The wrist joint of a robot arm has its worm wheel in an open-sided block. Please design what closes that side and carries one end of the wheel's shaft.

Datum: the shaft's axis and the block's mid-plane; x along the arm, z up, in mm.
- Block: its open face is 16 from the mid-plane, at y −16, and spans x ±27, z −49 to 40. Along its edge at x −27, from z −49 to −11, a shoulder of the block stands 3 proud of it. Along its edge at x 27, from z −45 to −15, the cap over the worm's end stands 1 proud of it. M3 threads at (−2, 35), (22, 35), (−21, −45.5) and (14, −45.5).
- Bearing: sealed, 12 × 24 × 6, with its inner face 11 from the mid-plane. Its twin sits in the block, as far on the other side.
- A cheek on the shaft's end swings past, with its inner face 20.5 from the mid-plane.
- Inside, the room round the wheel is an upright slot 47.6 wide, with its round ends centred on z 0 and z 2.5.

At the drive's peak of 18 Nm the bearing carries about 450 N, square to the shaft. Grease must stay in, rain and grit out. Yearly need: 10.

Only 4.5 mm lie between the block's face and the swinging cheek, while the bearing reaches inward to 11 mm. So the lid is a thin plate with a boss on its inside.

The plate is 3 mm thick and covers the block's face, 54 × 89 mm, but for 0.2 mm at either end. That leaves 1.5 mm to the cheek. At the full 54 mm the plate would have no play between the block's shoulder and the worm's cap, and a lid that is a trace too long won't go down. So both these edges stand back, at x ±26.8. Nothing in the lid itself seals its joint with the block, so it is screwed down on a film of non-setting sealant, which also fills these gaps. The boss is 5 mm high and 30 mm across, well inside the wheel's room, with 3 mm of wall round the bearing. Plate and boss together are 8 mm: 6 mm for the bearing, and a 2 mm lip that stops it, with an 18 mm hole for the shaft.

Protruding heads would use up that 1.5 mm, so the four M3 screws are countersunk. Their cones alone would centre the lid only to about 0.1 mm. Over the 28 mm between the middles of the two bearings, that tilts the shaft by 12 minutes of arc, and such bearings allow 10 at most. So the lid has a rim on its inside, 2 mm high and 3 mm thick, that fits the wheel's room: 47.55 mm wide, with its round ends centred as the room's are. In there the lid can shift by only 0.025 mm. Milled in one set-up with the bearing's seat, the rim keeps the tilt to about 3 minutes.

I mill it from 6061 plate in two set-ups. The bearing's seat is bored 0.01 mm under size for a tight fit, and is plugged while the edges are tumbled.

CAD program (CadQuery, mm):

```python
"""Wrist lid."""

import cadquery as cq

BEARINGS = {6004: (20, 42, 12), 6005: (25, 47, 12), 6805: (25, 37, 7), 6901: (12, 24, 6), 6902: (15, 28, 7), 6903: (17, 30, 7), 6904: (20, 37, 9), 6905: (25, 42, 9), 6909: (45, 68, 12),
            7002: (15, 32, 9), 7003: (17, 35, 10), 71901: (12, 24, 6), 71902: (15, 28, 7)}  # the last four have angular contact, for the worms' thrust
TIGHT = 0.01  # interference of a ring, N7 in its housing and m5 on its shaft
SEAT = {number: round(outside - TIGHT, 2) for number, (_, outside, _) in BEARINGS.items()}
SMALL_WORM = dict(m=1, d=16, journal=12 + TIGHT, shoulder=21, end=27, thread=20, bore=6)
SMALL_WHEEL = dict(worm=SMALL_WORM, teeth=44, width=9.6, bore=12, centres=30, phase=0.25)
WRIST_HALF = 19
WRIST_TOP = 40
WRIST_LID_T = 3
WRIST_LID_SCREWS = [(-2, 35), (22, 35), (-21, -45.5), (14, -45.5)]
WRIST_LID_PLAY = 0.2  # to the block's shoulder at one end, and to the worm's cap at the other
WRIST_ROOM, WRIST_LIFT = 47.6, 2.5  # the width of the wheel's room, and how far apart its round ends are centred
RIM_PLAY, RIM_T, RIM_H = 0.05, 3, 2  # the rim that centres the lid in this room: play across it, thickness and height
CLEARANCE = {2.5: 2.9, 3: 3.4, 4: 4.5, 5: 5.5, 6: 6.6, 8: 9}

WRIST_WORM, WRIST_END, WRIST_FACE, WRIST_RACE = -SMALL_WHEEL["centres"], SMALL_WORM["end"], WRIST_HALF - WRIST_LID_T, 11
WRIST_LOW = WRIST_WORM - WRIST_HALF

outside = cq.Workplane("XZ", origin=(0, -WRIST_HALF, 0))
inside = cq.Workplane("XZ", origin=(0, -WRIST_FACE, 0))

# The plate is screwed down on a film of non-setting sealant
plate = cq.Workplane(origin=(0, -WRIST_HALF, WRIST_LOW)).box(
    2 * (WRIST_END - WRIST_LID_PLAY), WRIST_LID_T, WRIST_TOP - WRIST_LOW, centered=(True, False, False)
)

rim_d = WRIST_ROOM - RIM_PLAY
rim = (
    inside.center(0, WRIST_LIFT / 2)
    .slot2D(WRIST_LIFT + rim_d, rim_d, 90)
    .slot2D(WRIST_LIFT + rim_d - 2 * RIM_T, rim_d - 2 * RIM_T, 90)
    .extrude(-RIM_H)
)
boss = cq.Workplane("XZ", origin=(0, -WRIST_FACE, 0)).circle(30 / 2).extrude(WRIST_RACE - WRIST_FACE)

# A bore with a lead-in
seat = cq.Workplane("XZ", origin=(0, -WRIST_RACE, 0)).circle(SEAT[6901] / 2).extrude(6)

result = (
    plate.union(rim)
    .union(boss)
    .cut(seat)
    .faces(">Y")
    .edges(cq.selectors.RadiusNthSelector(0))
    .chamfer(0.4)
    .copyWorkplane(outside)
    .hole(18, 3)
    # Clearance holes, countersunk for ISO 10642
    .copyWorkplane(outside)
    .pushPoints(WRIST_LID_SCREWS)
    .cskHole(CLEARANCE[3], 2 * 1.12 * 3, 90)
)
```
